Servo motor shaft, 10,000 a year, direct drive at up to 3,000 rpm. Positions run rearward from the mounting face.

- Output: 22 h6 from -55, key 6 x 6 x 40 centred at -32, M6 thread 20 deep.
- Lip seal on 24 mm, -5 to 2.
- Bearing 25 x 15 wide at 6.
- Rotor core and end rings, bore 30, pressed on from 24 to 130.
- Brake hub, bore 25, 160 to 180, key 8 x 7 x 18, 1.2 mm circlip behind.
- Bearing 20 x 14 wide at 203, 1.2 mm circlip behind.
- Encoder magnet holder on the end face at 221: 8 mm pilot, 4 long, M3 screw.

Loads are 43.5 N m peak, 686 N sideways at -32 and 343 N axially either way; the brake holds 16 N m. The seal's lip must not wear a groove.

The diameters rise from both ends to a 33 mm collar between 21 and 24 mm. The front bearing goes on from the front, core, hub and rear bearing from the rear, and the collar stops both the bearing and the core.

C45 bar is turned between chuck and centre. The weakest loaded section is the inner end of the output keyway. Taken as a plain 18.5 mm bar it sees 35 MPa of torsion and 22 MPa of bending, together 65 MPa, far below yield. C45 also lets the seal track be hardened locally.

The core seat is knurled to 30.06 mm to bite into the 30 mm bores, and drops to 29.6 mm behind so the sheets slide up freely. Bearing seats are ground 0.01 mm over size. Reliefs 1.3 mm wide at the shoulders let the wheel run out. The shoulder at 203 takes the backward thrust, the last circlip the forward one.

CAD program (OpenSCAD, mm):

```openscad
// Shaft.

$fn = 96;
eps = 0.01;

LEAD_IN = 0.5;
FRONT_BEARING = [25, 52, 15, 33.6];  // 6205: bore, outside, width, inner ring
FRONT_BEARING_X = 6;
REAR_BEARING = [20, 47, 14, 28.6];  // 6204
REAR_BEARING_X = 203;
JOURNAL_FIT = 0.01;
SEAL = [24, 35, 7];
STACK_X = 27;
SHEET = 0.5;
SHEETS = 200;
STACK_L = SHEET * SHEETS;  // the rotor core is as long as the stator's stack, whose sheets these are
SHAFT_D = 22;  // 22 h6
SHAFT_OUT = 55;
SHAFT_SHOULDER = 7;
END_THREAD = 6;
END_DEPTH = 20;
KEY = [6, 6, 40];  // DIN 6885 A
KEY_X = -32;
KEYWAY_DEPTH = 3.5;
KEY_FIT = 0.02;
COLLAR_D = 33;
CORE_BORE = 30;
KNURL_FIT = 0.06;
CORE_LEAD_D = 29.6;
BALANCE_T = 3;
HUB_X = 160;
HUB_L = 20;
HUB_BORE = 25;
HUB_FIT = 0.02;
HUB_KEY = [8, 7, 18];
HUB_KEYWAY_DEPTH = 4;
HUB_CLIP_X = HUB_X + HUB_L + 0.15;  // end play for the sintered length
GROOVE_TOOL = 1.3;
RELIEF = 0.3;
HUB_CLIP_D = 23.9;
REAR_CLIP_D = 19;
SHAFT_END = 221;
END_BORE = 8;
END_BORE_L = 4.5;
HOLDER_DEPTH = 14;
PITCH = [[2.5, 0.45], [3, 0.5], [4, 0.7], [5, 0.8], [6, 1]];

function lean(depth, draft) = depth * tan(draft);

// The section of a groove that starts at z, with d as the diameter at its bottom.
module groove(d, z, width) {
    translate([d / 2, z]) square([2, width]);
}

// How far the full diameter of the tap drill goes for a thread of that depth.
function drilled_depth(d, depth) = depth + 2 * lookup(d, PITCH);

// The half section of a tapped blind hole with its countersink and drill point; its mouth is at the origin, it goes down.
module blind_hole(d, depth) {
    core = d - lookup(d, PITCH);
    full = drilled_depth(d, depth);
    polygon([
        [0, 0], [d / 2 + 0.3, 0], [d / 2, -0.3], [d / 2, -depth],
        [core / 2, -depth], [core / 2, -full], [0, -full - lean(core / 2, 31)]
    ]);
}

COLLAR_X = FRONT_BEARING_X + FRONT_BEARING[2];
CORE_X = STACK_X - BALANCE_T;
CORE_END = STACK_X + STACK_L + BALANCE_T;
CLIP_X = REAR_BEARING_X + REAR_BEARING[2];
SHAFT_STEPS = [  // diameter, from, to
    [SHAFT_D - 0.01, -SHAFT_OUT, -SHAFT_SHOULDER],
    [SEAL[0], -SHAFT_SHOULDER, FRONT_BEARING_X - 1],
    [FRONT_BEARING[0] + JOURNAL_FIT, FRONT_BEARING_X - 1, COLLAR_X],
    [COLLAR_D, COLLAR_X, CORE_X],
    [CORE_BORE + KNURL_FIT, CORE_X, CORE_END + 1],
    [CORE_LEAD_D, CORE_END + 1, HUB_X],
    [HUB_BORE - HUB_FIT, HUB_X, REAR_BEARING_X],
    [REAR_BEARING[0] + JOURNAL_FIT, REAR_BEARING_X, SHAFT_END]
];
SHAFT_GROOVES = [  // diameter at the bottom, from: reliefs at the shoulders, and the circlips' grooves
    [SHAFT_D - 2 * RELIEF, -SHAFT_SHOULDER - GROOVE_TOOL],
    [FRONT_BEARING[0] - 2 * RELIEF, COLLAR_X - GROOVE_TOOL],
    [CORE_BORE - 2 * RELIEF, CORE_X],
    [HUB_BORE - 2 * RELIEF, HUB_X],
    [HUB_CLIP_D, HUB_CLIP_X],
    [REAR_BEARING[0] - 2 * RELIEF, REAR_BEARING_X],
    [REAR_CLIP_D, CLIP_X]
];
KEYWAYS = [  // key, middle, floor
    [KEY, KEY_X, SHAFT_D / 2 - KEYWAY_DEPTH],
    [HUB_KEY, HUB_X + HUB_L / 2, HUB_BORE / 2 - HUB_KEYWAY_DEPTH]
];
CENTRE_D = 9;  // mouth of the 60 degree centre holes

// The outline of a row of steps, with a lead-in wherever a diameter stands above its neighbour.
function shaft_contour(steps) = [
    for (k = [0 : len(steps) - 1])
        let (
            d = steps[k][0], start = steps[k][1], end = steps[k][2],
            before = k > 0 ? steps[k - 1][0] : 0,
            after = k < len(steps) - 1 ? steps[k + 1][0] : 0,
            rise = min(LEAD_IN, (d - before) / 2),
            fall = min(LEAD_IN, (d - after) / 2)
        )
        each concat(
            rise > 0 ? [[d / 2 - rise, start], [d / 2, start + 2 * LEAD_IN]] : [[d / 2, start]],
            fall > 0 ? [[d / 2, end - 2 * LEAD_IN], [d / 2 - fall, end]] : [[d / 2, end]]
        )
];

centre = CENTRE_D / 2 / tan(30);

// The half section of a centre hole; its mouth is at the origin, it goes down.
module centre_hole() {
    polygon([[0, eps], [CENTRE_D / 2, eps], [CENTRE_D / 2, 0], [0, -centre]]);
}

module shaft_section() {
    difference() {
        polygon(concat([[0, -SHAFT_OUT]], shaft_contour(SHAFT_STEPS), [[0, SHAFT_END]]));
        for (g = SHAFT_GROOVES)
            groove(g[0], g[1], GROOVE_TOOL);
        translate([0, -SHAFT_OUT]) mirror([0, 1]) {
            blind_hole(END_THREAD, END_DEPTH);
            centre_hole();
        }
        translate([0, SHAFT_END]) {
            blind_hole(3, HOLDER_DEPTH);
            centre_hole();
            translate([0, -END_BORE_L]) square([END_BORE / 2, END_BORE_L + eps]);
        }
    }
}

// A round-ended keyway cutter along z that rises from its floor toward +y.
module keyway(key, middle, floor_y) {
    width = key[0] - KEY_FIT;
    translate([0, floor_y, middle])
        rotate([-90, 0, 0])
            linear_extrude(key[1])
                hull()
                    for (side = [-1, 1])
                        translate([0, side * (key[2] - width) / 2]) circle(d = width);
}

difference() {
    rotate_extrude() shaft_section();
    for (k = KEYWAYS)
        keyway(k[0], k[1], k[2]);
}
```
